This part is both piston rod and guide in an air slide, 1,000 a year, working in dust and oil mist. Measure from its front end. A tool plate, 15.9 mm thick, is centred at 38.1 mm and held by a set screw with a 4.2 mm flat point; a 1/2 in retaining ring ahead of it keeps a loose plate on. A 14 mm piston starts at 174.85 mm, between two 0.9 mm rings sunk in its 0.9 mm deep end pockets, with at most 0.05 mm of end play. Two 12.7 mm bushings, 146 mm apart, guide it. At full stroke the front one is centred at 159.7 mm, and the rear wiper's outer face is at 315.2 mm. Loads are a steady 328 N along the axis and 156 N across it at the plate. Rod seals slide on from both ends, the piston's O-ring from the rear.

Seals and bushings want a hard, smooth surface, so I start from hardened 1/2 in shafting. Ends and grooves are turned and the flat is milled. The shaft is then ground to 12.66 mm and hard chromed to 12.68 mm, for 0.02 mm of play in the bushings. At 317.5 mm long it still fills the rear wiper at full stroke.

Three grooves, 11.9 mm across and 1.0 mm wide, take the rings. The walls that carry piston thrust stay square: 328 N on 14.7 mm² is 22 MPa. The side load gives 102 MPa nominal at the front piston groove, the weakest loaded section.

Seals must cross these cuts unharmed. Shaft ends, the front groove's rear wall and both ends of the flat therefore rise at 30°. The rear groove's front wall rises at 20° to a rounded crest for the piston's O-ring. The flat is 0.5 mm deep and 4.4 mm long at its floor, so the set screw's point sits between its ramps.

CAD program (CadQuery, mm):

```python
"""Guide shaft."""

from math import radians, tan
import cadquery as cq

IN = 25.4
RAMP = 30  # degrees, of the edges that seals are pushed over
RAMP_RUN = 1 / tan(radians(RAMP))  # length of a ramp for each mm that it rises
STROKE = 4 * IN
PISTON_PLAY = 0.05  # end play between its rings before the chrome; each piston is fitted to its plated shaft, to 0.01 to 0.05
TRAVEL = STROKE + PISTON_PLAY  # of the pistons; the extra makes up for their play between the rings
SHAFT_SIZE = 1 / 2 * IN  # bushings and pistons
HOME_GAP = 2.4  # from the tool plate to the slide's body, with the shaft fully back
BODY_L = 6.5 * IN
PLATE_T = 5 / 8 * IN
SET_POINT = 4.2
PISTON_L = 14.0
POCKET_DEPTH = 0.9
PAD_T = 1 / 8 * IN
CLOSURE_END = (BODY_L - TRAVEL - PISTON_L - 2 * PAD_T) / 2
CHROME, SHAFT_PLAY = 0.01, 0.02  # hard chrome a side, and the plated shaft's play in its bushings
SHAFT_D, SHAFT_L, SHAFT_CHAMFER = SHAFT_SIZE - SHAFT_PLAY - 2 * CHROME, 12.5 * IN, 0.7
SHAFT_AHEAD = 30.2  # of the plate
CENTRE_D = 3.0  # centre hole in the rear end
GROOVE_D, GROOVE_W, RING_T = 11.9, 1.0, 0.9  # for 1/2 in retaining rings
FRONT_GROOVE = 11.0  # its ring keeps the plate from falling off while the set screws are loose
FLAT_AT, FLAT_L, FLAT_DEPTH = SHAFT_AHEAD + PLATE_T / 2, SET_POINT + 0.2, 0.5  # the set screw's point sits between its ramps
PISTON_AT = SHAFT_AHEAD + PLATE_T + HOME_GAP + CLOSURE_END + TRAVEL + PAD_T  # its front face
RING_ROOM = RING_T + PISTON_PLAY / 2  # from a pocket's floor to the groove wall that its ring bears on
GROOVES = (FRONT_GROOVE, PISTON_AT + POCKET_DEPTH - RING_ROOM, PISTON_AT + PISTON_L - POCKET_DEPTH + RING_ROOM - GROOVE_W)
ORING_RAMP, ORING_CREST_R = 20, 2.0  # degrees, and the rounded crest, of the piston O-ring's lead-in to ISO 3601-2
ORING_CREST = GROOVES[-1] - (SHAFT_D - GROOVE_D) / 2 / tan(radians(ORING_RAMP))


def half_section(*points):
    """Half of a round piece's section, from (diameter, z) points."""
    return cq.Workplane("XZ").polyline([(d / 2, z) for d, z in points]).close()


def band(inner, outer, start, width):
    """The section of a plain ring or a groove."""
    return half_section((inner, start), (outer, start), (outer, start + width), (inner, start + width))


def point_length(d, angle):
    return d / 2 / tan(radians(angle / 2))


tip, lead, wall = SHAFT_D - 2 * SHAFT_CHAMFER, SHAFT_CHAMFER * RAMP_RUN, FRONT_GROOVE + GROOVE_W
shaft = half_section(
    (0, 0), (tip, 0), (SHAFT_D, lead), (SHAFT_D, SHAFT_L - lead), (tip, SHAFT_L), (0, SHAFT_L)
).revolve()
for start in GROOVES:
    shaft = shaft.cut(band(GROOVE_D, SHAFT_SIZE + 1, start, GROOVE_W).revolve())

# The piston's O-ring climbs out of the rear groove on a ramp; the retaining ring bears on the other wall
shaft = shaft.cut(
    half_section((GROOVE_D, GROOVES[-1]), (SHAFT_D, GROOVES[-1]), (SHAFT_D, ORING_CREST)).revolve()
)
shaft = (
    shaft.edges()
    .filter(lambda e: e.geomType() == "CIRCLE" and abs(e.Center().z - ORING_CREST) < 0.1)
    .fillet(ORING_CREST_R)
)

# The rod seal climbs out of the front groove, and out of the flat, on ramps
shaft = shaft.cut(
    half_section((GROOVE_D, wall), (GROOVE_D + 2, wall), (GROOVE_D + 2, wall + RAMP_RUN)).revolve()
)
flat_mouth = FLAT_L / 2 + 2 * FLAT_DEPTH * RAMP_RUN
shaft = shaft.cut(
    cq.Workplane("YZ", origin=(0, -SHAFT_D / 2, FLAT_AT))
    .polyline([
        (-FLAT_DEPTH, -flat_mouth),
        (FLAT_DEPTH, -FLAT_L / 2),
        (FLAT_DEPTH, FLAT_L / 2),
        (-FLAT_DEPTH, flat_mouth),
    ])
    .close()
    .extrude(SHAFT_D / 2, both=True)
)
shaft = shaft.cut(
    half_section((0, SHAFT_L - point_length(CENTRE_D, 60)), (CENTRE_D, SHAFT_L), (0, SHAFT_L)).revolve()
)

result = shaft
```
